This piece holds a swinging leg of a toy spider and is rocked by the carrier ahead of it. 100,000 are needed a year.

Origin on the upright pivot; x toward the tail, y outward, z up (mm):
- Pivot: ABS post, 3.8 at its foot, tapering 0.6°. Sill at z = −4, cover at z = 6.
- Leg root at (−1.3, 11.4, 0), pointing 73.5° outward from straight ahead; its plane leans 8.5°, top toward the head. The hollow leg closes round whatever enters it, up to 3 past the root.
- Body wall at y = 2.8 to 4.4, open from x = −4.2 to 5.
- The driving fork has a slot 2.55 wide, centred at (−6.5, −2), open toward this pivot as far as x = −5.4, at z −3 to 2.1. It rocks this piece about 7° each way, three times a second.
- Loads: 17 N from the fork if the leg is held; 90 N pull on the leg; 30 N on its foot, 73 beyond the root, in a drop.

A foot load of 30 N at 73 makes 2.2 N m at the leg's root, in a space only a few millimetres across. That calls for 30% glass-filled nylon, injection moulded in one piece.

The leg sits on a six-sided peg, 6.6 high and 5.6 wide, so it can't turn. A neck 0.45 deep lets the leg's halves lock on against the 90 N pull. If the whole moment reached the neck, its section of about 17 mm³ would see some 127 MPa: high, but bearable for this material in a brief knock. A drop test must confirm it.

The hub is 6.8 across, with a bore 0.1 clear of the post all round. It stands from the sill to 0.2 under the cover, which leaves it free to turn.

A round finger of 2.4 runs in the fork. Behind it the arm is 1.7 wide, to pass between the prongs, and then widens toward the hub. With 17 N at 2 from the widening, the 5.1 high arm sees about 14 MPa.

The part in FreeCAD (millimetres):

```python
"""Leg 2 right carrier, at its place in the toy: the brief's origin, on the pivot, lies here at (-4, 28.6, 15)."""

import math
import FreeCAD as App
import Part
from FreeCAD import Vector

DRAFT = 0.6  # ribs and bosses
LIMBS = {"Leg 2": ((-5.3, 40), 73.5, -8.5)}  # root, heading and lean
PEG = (6.6, 5.6)
PEG_FLAT = 3.6
PEG_REACH = 3
PEG_NECK = (0.45, 0.2, 1.6)  # depth, from and to: the leg's halves close round it
ELBOW, NECK = 9.2, (4.8, 7)  # from a leg's root back to where its peg leaves the carrier's neck; that neck's width and height
WHEEL_D = 30
AXIS_Z = WHEEL_D / 2
PIVOT_Y, PIVOT_PITCH, FIRST_PIVOT = 28.6, 12, -16
PIVOTS = {f"Leg {k + 1}": FIRST_PIVOT + k * PIVOT_PITCH for k in range(4)}
POST = 3.8
HUB_D = 6.8
HUB_PLAY = 0.2
SILL_Z = 11
RETAINER_Z = 21
ARM_Z, PLAY = (-3, 2.1), 0.1
FINGER_D, FINGER_NECK, FINGER_IN = 2.4, 1.7, 2
FORK_REACH = 5.5  # under half the pitch: with their greater play, legs 2 and 4 then swing no further than legs 1 and 3


def polygon(points):
    """A flat face with these corners."""
    return Part.Face(Part.makePolygon(points + points[:1]))


def slot(end, width, z):
    """The outline of a slot at height z, its centres at the origin and at end."""
    a, b = Vector(0, 0, z), Vector(end.x, end.y, z)
    along = (b - a).normalize() * (width / 2)
    across = Vector(-along.y, along.x, 0)
    curves = [
        Part.LineSegment(a - across, b - across),
        Part.Arc(b - across, b + along, b + across),
        Part.LineSegment(b + across, a + across),
        Part.Arc(a + across, a - along, a - across),
    ]
    return Part.Wire([curve.toShape() for curve in curves])


def post(d, x, y, z0, z1, draft=DRAFT):
    """A round boss or hole, d across at z0, that widens by its draft toward z1."""
    height = abs(z1 - z0)
    return Part.makeCone(d / 2, d / 2 + height * math.tan(math.radians(draft)), height, Vector(x, y, z0), Vector(0, 0, z1 - z0))


def peg():
    """A leg's six-sided peg along x, with a neck behind its head."""
    depth, start, end = PEG_NECK
    parts = []
    for grow, x0, x1 in ((0, -ELBOW, start), (-depth, start, end), (0, end, PEG_REACH)):
        high, wide, flat = (size / 2 + grow for size in (*PEG, PEG_FLAT))
        corners = [(high, -flat), (high, flat), (0, wide), (-high, flat), (-high, -flat), (0, -wide)]
        parts.append(polygon([Vector(x0, y, z) for y, z in corners]).extrude(Vector(x1 - x0, 0, 0)))
    return parts[0].multiFuse(parts[1:])


def limb_placement(name):
    """Where a limb lies: x outward from its root, y up along its lean."""
    (x, y), heading, lean = LIMBS[name]
    h, a = math.radians(heading), math.radians(lean)
    out = Vector(-math.cos(h), math.sin(h), 0)
    up = Vector(math.sin(h) * math.sin(a), math.cos(h) * math.sin(a), math.cos(a))
    return App.Placement(Vector(x, y, AXIS_Z), App.Rotation(out, up, out.cross(up), "XYZ"))


def make_carrier(name):
    """Hub, neck and peg of one leg, with the finger by which the next leg's fork rocks it."""
    pivot = Vector(PIVOTS[name], PIVOT_Y, AXIS_Z)
    placement = limb_placement(name)
    placement.Base = placement.Base - pivot
    elbow = placement.multVec(Vector(-ELBOW, 0, 0))
    reach = PIVOT_PITCH - FORK_REACH

    # Hub
    low, high = SILL_Z - AXIS_Z, RETAINER_Z - HUB_PLAY - AXIS_Z
    r_low, r_high = (HUB_D / 2 - abs(z) * math.tan(math.radians(DRAFT)) for z in (low, high))
    profile = polygon([Vector(0, 0, low), Vector(r_low, 0, low), Vector(HUB_D / 2, 0, 0), Vector(r_high, 0, high), Vector(0, 0, high)])
    hub = profile.revolve(Vector(0, 0, 0), Vector(0, 0, 1), 360)

    # Neck, widest at mid-height
    half = NECK[1] / 2
    narrow = NECK[0] - 2 * half * math.tan(math.radians(DRAFT))
    neck = Part.makeLoft([slot(elbow, narrow, -half), slot(elbow, NECK[0], 0), slot(elbow, narrow, half)], True, True)

    key = peg().transformed(placement.toMatrix())

    # Finger and its arm
    z, height = ARM_Z[0], ARM_Z[1] - ARM_Z[0]
    finger = Part.makeCylinder(FINGER_D / 2, height, Vector(-reach, -FINGER_IN, z))
    near, far = -FINGER_IN + FINGER_NECK / 2, -FINGER_IN - FINGER_NECK / 2
    corners = [(-reach, far), (0, far), (0, 1), (2 - reach, near), (-reach, near)]
    arm = polygon([Vector(x, y, z) for x, y in corners]).extrude(Vector(0, 0, height))

    carrier = hub.multiFuse([neck, key, finger, arm]).removeSplitter()
    carrier = carrier.cut(post(POST + 2 * PLAY, 0, 0, SILL_Z - AXIS_Z, RETAINER_Z - AXIS_Z, -DRAFT))
    return carrier.removeSplitter().translated(pivot)


result = make_carrier("Leg 2")
Part.show(result)
```
